Power for four aisle wheels of a pallet shuttle arrives through a cardan joint at one of the wheels' own axles, which is this part. Count from the wheel tread's inner edge, outward positive. The joint's 20 mm bore spans −122 to −93 and brings up to 62 N m. From −91 to −76 the shaft crosses the frame's end plate in an upright slot 24 wide, along which it travels 32 with its wheels. Then follow, on 25 mm bores, a bearing from −70 to −58, a sprocket from −58 to −20 that passes drive to the other wheels, and a bearing from −20 to −5. The wheel's hub lies from −3 to +35, and a cap closes it outside. The wheel carries 2.27 kN at +20. Yearly need: 600.

Two loads meet here. Bending is greatest in the outer bearing: 2.27 kN × 32.5 mm = 74 N m, or 48 MPa at 25 mm. Torque is greatest in the 20 mm end, where 62 N m gives about 43 MPa with the keyseat taken off. In 42CrMo4 both are modest.

The joint's bore sets the thinner end, which runs from −121 to −74, so the joint slides on without touching the bearing seats. The end plate's slot sets its length: at 20 mm the shaft has 2 to spare on each side there, and at 25 it would not pass. A circlip groove beside that step holds the stack of bearing, sprocket and bearing against a collar 31 across. The collar is only 2 long, the gap between bearing and hub.

There are three keyseats: 6 × 6 for the joint, and 8 × 7 for the sprocket and the wheel. An M6 thread in the outer end, which stops 0.5 short of the hub's face, lets the cap clamp the wheel. The shaft is turned from both ends.

CAD program (OpenSCAD, mm):

```openscad
// Carrier shaft. A carrier's driven axle, which reaches into the cardan shaft

$fn = 96;
eps = 0.01;

DRILL_POINT = 0.3;
// Keys: [width, height, shaft_depth, length]
LARGE_KEY = [8, 7, 4, 25];
SMALL_KEY = [6, 6, 3.5, 25];
B6005_WIDTH = 12;
B6205_WIDTH = 15;
WHEEL_WIDTH = 40;
STAR_THICK = 5;
AISLE_WHEEL_X = 516;
FLANGE_THICK = 5;
FLANGE_RECESS_DEPTH = 2;
CARDAN_X = 378;
CARDAN_BORE = 20;
AXLE_D = 25;
COLLAR_D = 31;
CARRIER_X = 445;
CARRIER_SEAT = 13;
WHEEL_SPROCKET_LENGTH = 38;
AISLE_SPROCKET_X = CARRIER_X + CARRIER_SEAT;

STAR_Z = WHEEL_WIDTH - STAR_THICK;
WHEEL_KEY_Z = 17;
AISLE_HUB_Z = FLANGE_RECESS_DEPTH - FLANGE_THICK;
CLIP_GROOVE = 1.3;
CLIP_ROOT = 23.9;
AXLE_END = STAR_Z - 0.5;
AISLE_BEARING_X = [CARRIER_X + CARRIER_SEAT - B6005_WIDTH, AISLE_SPROCKET_X + WHEEL_SPROCKET_LENGTH];

// M6 tapped hole in the end of the axle
TAP_SIZE = 6;
TAP_PITCH = 1;
TAP_DEPTH = 13;

clip = AISLE_BEARING_X[0] - AISLE_WHEEL_X;
collar = AISLE_BEARING_X[1] + B6205_WIDTH - AISLE_WHEEL_X;
groove = clip - CLIP_GROOVE - 0.1;

// Steps: [diameter, from, to]
CARRIER_SHAFT_STEPS = [
    [CARDAN_BORE, CARDAN_X + 17 - AISLE_WHEEL_X, groove - 2.6],
    [AXLE_D, groove - 2.6, groove],
    [CLIP_ROOT, groove, groove + CLIP_GROOVE],
    [AXLE_D, groove + CLIP_GROOVE, collar],
    [COLLAR_D, collar, AISLE_HUB_Z],
    [AXLE_D, AISLE_HUB_Z, AXLE_END]
];
AISLE_AXLE_KEYS = [AISLE_SPROCKET_X + WHEEL_SPROCKET_LENGTH / 2 - AISLE_WHEEL_X, WHEEL_KEY_Z];
CARDAN_KEY_Z = CARDAN_X + 31 - AISLE_WHEEL_X;

// Points [radius, z] of a shaft of steps [diameter, from, to], with a lead-in at both ends.
function shaft_profile(steps) =
    let (
        points = [for (s = steps, z = [s[1], s[2]]) [s[0] / 2, z]],
        last = len(points) - 1,
        r0 = points[0][0], z0 = points[0][1],
        r1 = points[last][0], z1 = points[last][1]
    )
    concat(
        [[0, z0], [r0 - 1, z0], [r0, z0 + 1]],
        [for (i = [1 : last - 1]) points[i]],
        [[r1, z1 - 1], [r1 - 1, z1], [0, z1]]
    );

// Tapped hole going down from the origin, with its core drilled deeper.
module tapped_hole(size, pitch, depth) {
    core = size - pitch;
    deep = depth + 3 * pitch;
    rotate_extrude()
        polygon([
            [0, eps], [size / 2, eps], [size / 2, -depth],
            [core / 2, -depth], [core / 2, -deep],
            [0, -deep - DRILL_POINT * core]
        ]);
}

module keyseats(d, middles, key) {
    width = key[0];
    height = key[1];
    shaft_depth = key[2];
    length = key[3];
    for (z = middles)
        translate([d / 2 - shaft_depth, 0, z])
            rotate([90, 0, 90])
                linear_extrude(height)
                    hull()
                        for (side = [-1, 1])
                            translate([0, side * (length - width) / 2])
                                circle(d = width);
}

difference() {
    rotate_extrude()
        polygon(shaft_profile(CARRIER_SHAFT_STEPS));
    keyseats(AXLE_D, AISLE_AXLE_KEYS, LARGE_KEY);
    keyseats(CARDAN_BORE, [CARDAN_KEY_Z], SMALL_KEY);
    translate([0, 0, AXLE_END])
        tapped_hole(TAP_SIZE, TAP_PITCH, TAP_DEPTH);
}
```
